The turret turns on a robot's upright axis J1 and carries its level axis J2. Datum: J1; x forward, z from the robot's sole.

- J1 reducer, z 225: pilot 215 H7; M10 on 248 at 45, 75, 90, 135, 150, 165, 270, 285, 300, 315° from its motor. Above: bearing seat 100 H7, z 258–269.5; seal bore 80, also the cable passage.
- J1 motor: radius 128, 130° from x, face z 287. J2 motor: face y −18. Each: spigot 110, four M8 on 145.
- J2: x 75, z 425. Reducer face y −45, pilot 160, twelve M10 of class 12.9 on 136: threes, 21° apart, each quarter turn.
- M16 stop dogs: (156, 0, 225) down; (75, −86, 285) toward −y. Buffer 45 × 16 at (−40, −98, 284), tilted 40° back.
- M6 cable brackets: (−112, −14, 318) up; (−82, 169, 267) toward +y.
- J2 peak 3,060 N m; J1 dog 60 kN.
- 200 yearly.

Two drives at right angles, gear rooms and a cable way in one body call for a cored sand casting. The stop dogs' blows decide the metal: ductile iron yields where grey iron would crack.

The floor is a gear housing 62 mm high, with the J1 motor standing on it. From it rises an arched wall that carries J2. Reducer and motor sit on opposite sides of that wall, 27 mm apart, so the motor's gear reaches straight into the reducer. Their two pilots are therefore bored in line. Twelve M10 screws at about 47 kN hold 12 × 47 × 0.12 × 0.068 = 4.6 kN m by friction, one and a half times the peak.

The J1 screws go in from above through wells. None is within 45° of the motor, so the O-ring seat round its spigot stays whole. Behind the wall a channel stays open for the cables. Seats carry stock and are milled.

The part in CadQuery (millimetres):

```python
"""Turret."""

import math
import cadquery as cq

X, Y, Z = cq.Vector(1, 0, 0), cq.Vector(0, 1, 0), cq.Vector(0, 0, 1)
HOME = cq.Location()


def frame(origin, z, x):
    return cq.Location(cq.Plane(origin, x, z))


def pos(x, y, z=0):
    return cq.Location((x, y, z))


def rot(axis, angle):
    return cq.Location((0, 0, 0), axis, angle)


def up(z):
    return pos(0, 0, z)


def down(z):
    """At height z, looking the other way."""
    return pos(0, 0, z) * rot((1, 0, 0), 180)


def polar(r, angle):
    return r * math.cos(math.radians(angle)), r * math.sin(math.radians(angle))


def circle(d, count, start=0.0, skip=()):
    return [polar(d / 2, start + k * 360 / count) for k in range(count) if k not in skip]


def box(x0, x1, y0, y1, r=0):
    return [(x0, y0, r), (x1, y0, r), (x1, y1, r), (x0, y1, r)]


PITCH = {3: 0.5, 4: 0.7, 5: 0.8, 6: 1, 8: 1.25, 10: 1.5, 12: 1.75, 16: 2, 20: 2.5}  # ISO 261 coarse
CLEARANCE = {3: 3.4, 4: 4.5, 5: 5.5, 6: 6.6, 8: 9, 10: 11, 12: 13.5, 16: 18, 20: 22}  # ISO 273 medium, but 18 in place of 17.5 for M16
COUNTERBORE = {3: 6.5, 4: 8, 5: 10, 6: 11, 8: 15, 10: 18, 12: 20, 16: 34, 20: 40}
LEAD_IN = 0.6
STOCK = 3  # left on cast faces for machining
DRAFT = 2
CORD, GLAND_DEEP, GLAND_WIDE = 2, 1.5, 2.7  # O-rings are squeezed by 25%, and fill 78% of their recess round a spigot


def outline(points, plane="XY"):
    """A closed wire through (x, y) or (x, y, corner radius)."""
    spots, stops = [cq.Vector(p[0], p[1], 0) for p in points], []
    for k, p in enumerate(points):
        here, radius = spots[k], p[2] if len(p) > 2 else 0
        if radius:
            back, on = (spots[k - 1] - here).normalized(), (spots[(k + 1) % len(spots)] - here).normalized()
            half = back.getAngle(on) / 2
            run = radius / math.tan(half)
            stops.append((here + back * run, here + (back + on).normalized() * (radius / math.sin(half) - radius), here + on * run))
        else:
            stops.append((here,))
    path = cq.Workplane(plane).moveTo(stops[0][0].x, stops[0][0].y)
    for k, stop in enumerate(stops):
        if k:
            path = path.lineTo(stop[0].x, stop[0].y)
        if len(stop) == 3:
            path = path.threePointArc((stop[1].x, stop[1].y), (stop[2].x, stop[2].y))
    return path.close()


def turn(profile, at=HOME):
    """Revolves a profile (radius, z) about the z of at."""
    return outline(profile, "XZ").revolve(360, (0, 0, 0), (0, 1, 0)).val().moved(at)


def pad(points, z0, z1, at=HOME):
    """Extrudes an outline from z0 to z1."""
    return outline(points).extrude(z1 - z0).val().moved(at * up(z0))


def bore(at, d, height, fit=False):
    """A round cut upward from its floor; a fit has a lead-in."""
    r = d / 2
    wall = [(r, height - LEAD_IN), (r + LEAD_IN, height)] if fit else [(r, height)]
    return turn([(0, 0), (r, 0), *wall, (0, height)], at)


def flat(at, length, width, height, radius=10):
    """A faced pad or pocket, upward from its floor."""
    return cq.Workplane().box(length, width, height, centered=(True, True, False)).edges("|Z").fillet(radius).val().moved(at)


def drill(at, points, d, depth, kind="plain", thread=0, fine=0):
    """kind: plain, flat (counterbore) or tap; fine: a fine pitch"""
    r = d / 2
    if kind == "tap":
        core = (d - (fine or PITCH[d])) / 2
        wall = [(r, -thread), (core, -thread), (core, -depth), (0, -depth - 0.6 * core)]
    else:
        wall = [(r, -depth), (0, -depth - (0 if kind == "flat" else 0.6 * r))]
    tool = turn([(0, 0), (r, 0), *wall])
    return cq.Compound.makeCompound([tool.moved(at * pos(x, y)) for x, y in points])


def tapped(at, points, m, length, grip):
    """Threads for cap screws. at lies on the tapped face, and the heads bear grip above it."""
    thread = math.ceil(length - grip + 2 * PITCH[m])
    return drill(at, points, m, thread + math.ceil(2.5 * PITCH[m]), "tap", thread)


def sunk(points, m, grip, top, d):
    return [drill(up(top), points, d, top - grip, "flat"), drill(up(grip), points, CLEARANCE[m], grip + 1)]


def spotted(points, m, grip, top):
    """Counterbored from above, and drilled from below."""
    return [drill(up(top), points, COUNTERBORE[m], top - grip, "flat"),
            drill(down(0), [(x, -y) for x, y in points], CLEARANCE[m], grip + 1)]


def moved(at, cuts):
    return [cut.moved(at) for cut in cuts]


SHOULDER_X = 75
SHOULDER_Z = 425
ALONG_X = frame((0, 0, 0), X, Y)
ALONG_Y = frame((0, 0, 0), Y, X)
AGAINST_Y = frame((0, 0, 0), Y * -1, X)
ZERO_MARKS = [drill(frame(cq.Vector(*spot) + out, out, Y), [(0, 0)], 3, 2)
              for spot, out in [((-153.3, 92, 232), X * -1), ((SHOULDER_X + 128.3, -72, SHOULDER_Z), X)]]
MOTOR_SPIGOT, MOTOR_CIRCLE, MOTOR_FLANGE = 110, 145, 12


def motor_bolts(at):
    return tapped(at, circle(MOTOR_CIRCLE, 4, 45), 8, 25, MOTOR_FLANGE)


BRACKET_L = 44
BRACKET_W = 76
BRACKET_T = 3


def bracket_seat(at):
    return [flat(at, BRACKET_L + 10, BRACKET_W + 10, 8), tapped(at, [(-13, 0), (13, 0)], 6, 12, BRACKET_T)]


def tie_room(at):
    """Lets the ties pass under a bracket that lies on a flat face."""
    return drill(at, [(0, -23), (0, 23)], 24, 4, "flat")


def eye_seat(at):
    return [drill(at * up(10), [(0, 0)], 34, 10, "flat"), drill(at, [(0, 0)], 12, 33, "tap", 24)]


def dog_bolt(at):
    """A stop dog: the head of a cap screw, in a polyurethane sleeve."""
    return tapped(at, [(0, 0)], 16, 25, 0)


def dog_seat(at):
    return [drill(at * up(20), [(0, 0)], 34, 20, "flat"), dog_bolt(at)]


def plug_seat(at, depth):
    """A grease port: spot face, M10 x 1 for a DIN 906 plug, and a drilling on into the gear room. Each room has an inlet and a vent, and each reducer an outlet beyond its gears."""
    return [drill(at * up(10), [(0, 0)], 18, 10, "flat"), drill(at, [(0, 0)], 10, depth, "tap", 11, 1)]


def ring_seat(at, d, wide=CORD):
    """The recess for an O-ring of bore d in the face at; with no spigot inside it, the ring lies against the wall."""
    return bore(at * up(-GLAND_DEEP), d + 2 * wide, GLAND_DEEP)


def sealed_bore(at, d, depth):
    """The seat of a spigot, with an O-ring at its mouth."""
    return [ring_seat(at, d, GLAND_WIDE), bore(at * up(-depth), d, depth - GLAND_DEEP, True)]


GEAR_MODULE, CENTRE_WHEEL_TEETH, DRIVE_PINION_TEETH = 2, 96, 32
DRIVE_OFFSET = GEAR_MODULE * (CENTRE_WHEEL_TEETH + DRIVE_PINION_TEETH) / 2
HOUSING_T = 62
CASE_SPIGOT = 215
SLEEVE_SHOULDER_Z, SLEEVE_RELIEF = 44.5, (94, 1)  # the 6816's outer ring has 0.5 of end room, and a relief in its shoulder clears the inner ring
DRIVE_MOTOR = pos(DRIVE_OFFSET, 0, HOUSING_T)


def drive_seat(bolts, grip, well, motor_turn=0):
    """What a housing is given to take the hollow drive."""
    relief_z = SLEEVE_SHOULDER_Z + SLEEVE_RELIEF[1]
    return [*sealed_bore(down(0), CASE_SPIGOT, 6), bore(down(33), 202, 27), bore(down(SLEEVE_SHOULDER_Z), 100, SLEEVE_SHOULDER_Z - 33, True),
            bore(down(relief_z), *SLEEVE_RELIEF), bore(down(HOUSING_T + 4), 80, HOUSING_T + 4 - relief_z, True),
            *sealed_bore(DRIVE_MOTOR, MOTOR_SPIGOT, 6), bore(DRIVE_MOTOR * up(-53), 74, 47),
            motor_bolts(DRIVE_MOTOR * rot((0, 0, 1), motor_turn)), *spotted(bolts, 10, grip, well)]


BOLT_STEP = 21  # degrees between the three screws in each post of a carrier


def threes(d):
    return [polar(d / 2, quarter + step) for quarter in (0, 90, 180, 270) for step in (-BOLT_STEP, 0, BOLT_STEP)]


REDUCER_BODY, REDUCER_CARRIER, REDUCER_MOTOR_Z, REDUCER_O_RING = 186, 160, 27, 104
CARRIER_Y = -45
PIVOT = pos(0, CARRIER_Y) * ALONG_Y
J1_Z = 225
J1_MOTOR_ANGLE = 130
J1_DRIVE = up(J1_Z) * rot((0, 0, 1), J1_MOTOR_ANGLE)
J1_MOTOR_TURN = 90 - J1_MOTOR_ANGLE
J1_DOG = pos(156, 0) * down(J1_Z)
J2_SEAT = pos(SHOULDER_X, 0, SHOULDER_Z) * PIVOT
J2_MOTOR = J2_SEAT * up(REDUCER_MOTOR_Z)
J1_MOTOR = J1_DRIVE * DRIVE_MOTOR * rot((0, 0, 1), J1_MOTOR_TURN)
# No screw stands within 45 degrees of the motor, so that the seat of its O-ring stays whole.
J1_BOLTS = circle(248, 24, 0, (0, 1, 2, 4, 7, 8, *range(12, 18), 22, 23))
TURRET_DISC = [(0, J1_Z - 8), (148, J1_Z - 8), (146, 249, 6), (112, 252, 5), (108, 283, 8), (0, 287)]
TURRET_RIM_Y = -86
TURRET_RING = [(TURRET_RIM_Y - STOCK, 120), (-78, 128), (0, 132)]  # y, radius about J2
TURRET_SKIRT = [(-58, 232), (128, 232)]  # where the ring's skirt meets the disc
TURRET_SHROUD = [(0, 207, 557, 425), (30, 204, 520, 402), (60, 195, 464, 366), (90, 178, 405, 332), (118, 146, 345, 298), (140, 92, 292, 266)]  # y, front, top, widest line
TURRET_CHANNEL = [(-190, J1_Z + HOUSING_T + STOCK), (46, J1_Z + HOUSING_T + STOCK, 8), (46, 341, 8), (159, 341, 22), (159, 600), (-190, 600)]
TURRET_POCKETS = [([(58, 272, 6), (136, 272, 14), (158, 320, 20), (158, 370), (58, 370)], -15, 85), ([(-38, 297, 8), (58, 297), (58, 272, 6), (140, 272, 10), (156, 320, 6), (10, 322, 20), (-38, 362, 6)], -68, -14)]
TURRET_BRACKET_Z = 318
TURRET_BRACKET = pos(-112, -14, TURRET_BRACKET_Z)
GROMMET_Z = 66
GROMMET_T = 12
TURRET_PAD_Z = 547
TURRET_PAD = [(-33, 485), (45, 520), (45, TURRET_PAD_Z + 4), (-33, TURRET_PAD_Z + 4, 6)]
TURRET_PAD_HOLES = drill(up(TURRET_PAD_Z), [(-22, -38), (10, -38)], 6, 15, "tap", 12)
TURRET_EYES = [pos(SHOULDER_X, -55, 551), pos(-160, -30, 249) * rot((0, 0, 1), 90)]
TURRET_SPARE_HOLES = drill(up(251), [polar(136, angle) for angle in (212.5, 232)], 6, 15, "tap", 12)
MOTOR_BRACKET = frame((-82, 169, 267), Y, X)
J2_STOP_R = 179
J2_BUFFER = pos(SHOULDER_X, -98, SHOULDER_Z) * rot((0, 1, 0), -40) * pos(-J2_STOP_R, 0, -34)
J2_DOG_R = 140
J2_DOG = frame((SHOULDER_X, TURRET_RIM_Y, SHOULDER_Z - J2_DOG_R), Y * -1, X)  # ends the forward swing
TURRET_PORTS = [(pos(-72, -52, 281), 26), (pos(-70, 16, 281), 26), *((pos(SHOULDER_X + x, -36, SHOULDER_Z + 120), 95) for x in (-38, 38))]  # J1, and J2 between the carrier's screws
TURRET_JIG_HOLES = [eye_seat(TURRET_EYES[1])[1], *ZERO_MARKS]
TURRET_CUTS = [flat(pos(10, 10) * down(J1_Z), 390, 370, 14), *moved(J1_DRIVE, drive_seat(J1_BOLTS, 19, 135, J1_MOTOR_TURN)), flat(J1_MOTOR, 140, 140, 12),
               bore(J1_DRIVE * down(GROMMET_Z + GROMMET_T + 1), 80, GROMMET_T + 1), flat(pos(-4, -46, TURRET_PAD_Z), 80, 84, 8), TURRET_PAD_HOLES,
               bore(J2_SEAT * down(TURRET_RIM_Y - CARRIER_Y), 272, 8), bore(J2_SEAT * down(-4), REDUCER_BODY + 6, 37), bore(J2_SEAT * down(0), REDUCER_CARRIER, 4, True),
               flat(J2_MOTOR, 156, 156, 8, 25), *sealed_bore(J2_MOTOR, MOTOR_SPIGOT, 6), ring_seat(J2_SEAT * down(0), REDUCER_O_RING),
               *moved(J2_SEAT, sunk(threes(136), 10, 16, 32, 17)), motor_bolts(J2_MOTOR),
               *bracket_seat(TURRET_BRACKET), *bracket_seat(MOTOR_BRACKET), tie_room(MOTOR_BRACKET), flat(J2_BUFFER * pos(0, -9), 66, 36, 30), flat(pos(-56, -134, 231), 76, 34, 30),
               *eye_seat(TURRET_EYES[0]), eye_seat(TURRET_EYES[1])[0], TURRET_SPARE_HOLES, dog_bolt(J1_DOG), *dog_seat(J2_DOG), *(cut for port in TURRET_PORTS for cut in plug_seat(*port))]


def drafted(points, z0, z1, at=HOME, edge=0, draft=DRAFT):
    """A cast block: the outline at z = 0, drawn in toward z0 and z1, with rounded edges."""
    block = cq.Workplane()
    if z1:
        block = block.union(outline(points).extrude(z1, taper=draft))
    if z0:
        block = block.union(outline(points).extrude(-z0, taper=draft).mirror("XY"))
    if edge:
        block = block.faces("|Z").edges().filter(lambda e: abs(e.Center().z) > 1.5 * edge).fillet(edge)
    return block.val().moved(at)


def ridged(x0, x1, half):
    """An outline that gives two ends their draft on both sides of a parting."""
    back = half * math.tan(math.radians(1.3))
    return [(x1, 0), (x1 - back, half), (x0 + back, half), (x0, 0), (x0 + back, -half), (x1 - back, -half)]


def turret_section(y, back, front, top, widest, shrink=0):
    """Across J2: an arch above its widest line, and a skirt that runs down into the disc."""
    (left, low), (right, _) = TURRET_SKIRT
    left, right = max(left + shrink, back + 2), min(right - shrink, front - 55)
    middle, half = (back + front) / 2, (front - back) / 2
    arch = [cq.Vector(middle + polar(half, a)[0], y, widest + polar(top - widest, a)[1]) for a in range(0, 181, 15)]
    heel, toe = cq.Vector(left, y, low), cq.Vector(right, y, low)
    return cq.Wire.assembleEdges([cq.Edge.makeSpline(arch, tangents=[Z, Z * -1], parameters=list(range(13))), cq.Edge.makeLine(arch[-1], heel), cq.Edge.makeLine(heel, toe),
                                  cq.Edge.makeSpline([toe, arch[0]], tangents=[cq.Vector(1, 0, 0.7), Z])])


# the outer body with its stock
widest = TURRET_RING[-1][1]
ring = cq.Solid.makeLoft([turret_section(y, SHOULDER_X - r, SHOULDER_X + r, SHOULDER_Z + r, SHOULDER_Z, 2 * (widest - r)) for y, r in TURRET_RING], True)
shroud = cq.Solid.makeLoft([turret_section(y, SHOULDER_X - widest + y / 4, front, top, mid, y / 4) for y, front, top, mid in TURRET_SHROUD])
motor_x, motor_y, motor_z = J1_MOTOR.toTuple()[0]
body = (
    cq.Workplane(obj=ring)
    .union(shroud)
    .union(turn(TURRET_DISC))
    .union(drafted(box(motor_x - 73, motor_x + 73, J1_Z - 7, motor_z + 7, 10), -(motor_y + 73.5), 0, AGAINST_Y, 0, 1.2))
    .union(drafted(box(-138, -86, 235, TURRET_BRACKET_Z + STOCK, 6), -2, 30, AGAINST_Y))
    .union(drafted([(-64, 240), (-4, 240), (-4, 290, 4), (-21, 307, 4), (-64, 271, 4)], 0, 106, AGAINST_Y, 0, 1.2))
    .union(drafted(box(120, 176, J1_Z - 4, 270, 6), -21, 21, AGAINST_Y, 4))
    .union(drafted(box(-180, -125, J1_Z - 4, 253, 6), -2, 50, AGAINST_Y, 4))
    .union(drafted(TURRET_PAD, 0, 74, AGAINST_Y, 4))
    .intersect(pad([(y, z) for z, y in ridged(J1_Z - 5.8, 600, 200)], -200, 250, ALONG_X))
)

# the sand core
channel = (
    cq.Workplane(obj=pad(TURRET_CHANNEL, -230, -CARRIER_Y - REDUCER_MOTOR_Z - STOCK, AGAINST_Y))
    .cut(pad(box(-139, -85, 280, 330), -2.5, 40, AGAINST_Y))
)
for points, y0, y1 in TURRET_POCKETS:
    channel = channel.union(pad(points, -y1, -y0, AGAINST_Y))
channel = (
    channel
    .union(turn([(0, -50), (98, -50), (98, 30, 4), (37, 30), (37, 95), (15, 125), (0, 125)], J1_DRIVE))
    .union(turn([(0, -90), (93, -90), (93, -7, 4), (46, -7), (46, 40), (0, 40)], J2_SEAT))
)

turret = body.cut(channel, clean=False)
for cut in TURRET_CUTS + TURRET_JIG_HOLES:
    turret = turret.cut(cut, clean=False)

result = turret
```
